Wires pass up through the waist joint of a robot arm, inside a motor shaft with a 21 mm bore that spins at up to 2,480 rpm, and they must never touch it. Measured upward from the back of the encoder board below the motor, a still nylon bush with a 19.15 mm seat fills the first 3 mm, and the turning hub's 19.05 mm hole ends at 162 mm, with open space above. A second bush of the same kind is glued over the top 3 mm of the guide, and its bell mouth keeps the wires off the cut edge. The wires are tied on the axis 48 mm below the board and turn with the hub by 240° each way. They bear 1,000° of twist a metre, and can twist freely only up to where they leave their guide. Fifty are needed a year.

The lining turns slowly with the hub, so the wires see only the joint's own motion and not the motor's speed. Drawn 6063-T6 tube, 19 x 1 mm, suits both seats if it measures no more than 19.03 mm. It clears the spinning bore by 1 mm all round and leaves 17 mm for the wires. Sawing and deburring are the only work, but the stock must be measured first: drawn tube can come about 0.1 mm over size, and the hub's hole leaves only 0.05 mm.

The twist decides the length. At 1,000° a metre, 240° needs at least 240 mm of free wire. The 48 mm below the board counts, so the guide has to reach at least 192 mm above it. A tube that ended just above the hub would give about 213 mm of wire and 1,130° a metre.

At 196.5 mm long, the tube stands about 35 mm above the hub and brings the free length to 245 mm, or 980° a metre. It is bonded in the hub and stops about half a millimetre short of the bottom of the lower bush, so it can't press on the board.

CAD program (CadQuery, mm):

```python
"""Guide tube 32 long. Lines the spinning bore, so that the wires touch nothing fast. It is bonded to the output link, and turns in a bush in the encoder board. Drawn upright, with z = 0 at its lower end, 0.6 mm above the back of that board."""

import math
import cadquery as cq

HUB_FLOOR = 9
SHAFT_FLANGE = 4
BOARD_T = 1.6
BOARD_STAND = 12
TUBE_RISE = 32
BUSH_SPIGOT = 3

# hollow strain wave reducer, size 32; its flange seats on z = 0 and its output looks up
out_z = 25
length = 65.5
in_thread = 4
nose = 1  # the input shaft's end, beyond the output face
in_z = out_z + nose - length

# the frameless motor, rear bearing and brake that go with it
stack = 23
coil = 5.5  # end winding
bearing = (6805, 25, 37, 7)  # number, bore, outside, width
tube = (19, 1)  # outside, wall
brake = (2, 70, 24, 58, 4, 480)  # N m, diameter, length, screw circle, thread, grams

stack_top = in_z - SHAFT_FLANGE - in_thread - 3
stack_foot = stack_top - stack
floor = stack_foot - coil - 2.5
back = floor - bearing[3] - 2
brake_back = back - brake[2]
board_back = brake_back - BOARD_STAND - BOARD_T

tube_floor = out_z + HUB_FLOOR  # the face of the output link that the guide tube stands out of
tube_top = tube_floor + BUSH_SPIGOT + TUBE_RISE

bore = tube[0] - 2 * tube[1]
outside = tube[0]
width = math.floor(2 * (tube_top - board_back) - 1) / 2  # half a millimetre of end play

result = cq.Workplane("XY").circle(outside / 2).circle(bore / 2).extrude(width)
```
